- One of two uprights that hold the stop plate at the end of a drum conveyor.
- It stands on the flat top of the conveyor's end tube, which is 50 mm wide. This top is the datum.
- The stop plate is 160 mm high, centred 299 mm above the datum. It spans both uprights, which are 470 mm apart.
- A full drum of 300 kg runs into the plate at 0.22 m/s, midway between the uprights.
- Needed: 12 a year.

A drum brings 0.5 x 300 x 0.217² = 7.1 J. If only the two posts gave way, each as a cantilever 299 mm long, a 50 x 50 x 4 tube would have a stiffness of 5.6 kN/mm. The blow would then reach 6.3 kN a post, and the bending stress 6,300 x 299 / 9,500 = 198 MPa. That is under S235's yield. Drum wall and end tube also give, so the real figure is lower.

The 50 mm square matches the width of the end tube below it, so the post doesn't overhang. It is sawn square to 484 mm and welded at its foot, and the stop plate is welded across its face. The post runs on 105 mm above the plate.

CAD program (build123d, mm):

```python
"""Drum stop post."""

from build123d import *

X, Y, Z = Vector(1, 0, 0), Vector(0, 1, 0), Vector(0, 0, 1)
UNDER = (Align.CENTER, Align.CENTER, Align.MAX)
BAR = (50, 100, 3)
SQUARE = (50, 50, 4)
BAR_ZS = (775, 1150)
DRUM_AXLE_Z = 676
END_TUBE_Z = -10


def at(x=0, y=0, z=0, up=Z, along=None):
    """A place: the piece's own z points along up, its own x along along."""
    if along is None:
        along = Y if abs(up.X) > 0.9 else X
    return Location(Plane((x, y, z), x_dir=along, z_dir=up))


def hollow(section):
    w, h, wall = section
    with BuildSketch() as profile:
        RectangleRounded(w, h, 2 * wall)
        RectangleRounded(w - 2 * wall, h - 2 * wall, wall, mode=Mode.SUBTRACT)
    return profile.sketch


def drill(d, depth, mouths):
    """In a part: holes, each from its mouth down its own z."""
    with Locations(*mouths):
        Cylinder(d / 2, depth, align=UNDER, mode=Mode.SUBTRACT)


DRUM_STOP_FOOT = DRUM_AXLE_Z + END_TUBE_Z + BAR[1] / 2
section = SQUARE
length = BAR_ZS[1] + BAR[1] / 2 - DRUM_STOP_FOOT
start = 0
end = 0
tapped = ()

spare = section[0] if start or end else 0
with BuildPart() as piece:
    extrude(Pos(0, 0, -spare) * hollow(section), amount=length + 2 * spare)
    if spare:
        split(bisect_by=Plane((0, 0, 0), z_dir=Z.rotate(Axis.Y, -start)), keep=Keep.TOP)
        split(bisect_by=Plane((0, 0, length), z_dir=Z.rotate(Axis.Y, -end)), keep=Keep.BOTTOM)
    if tapped:
        drill(4, 2 * section[2], [at(x, section[1] / 2, z, Y) for x, z in tapped])

result = piece.part
```
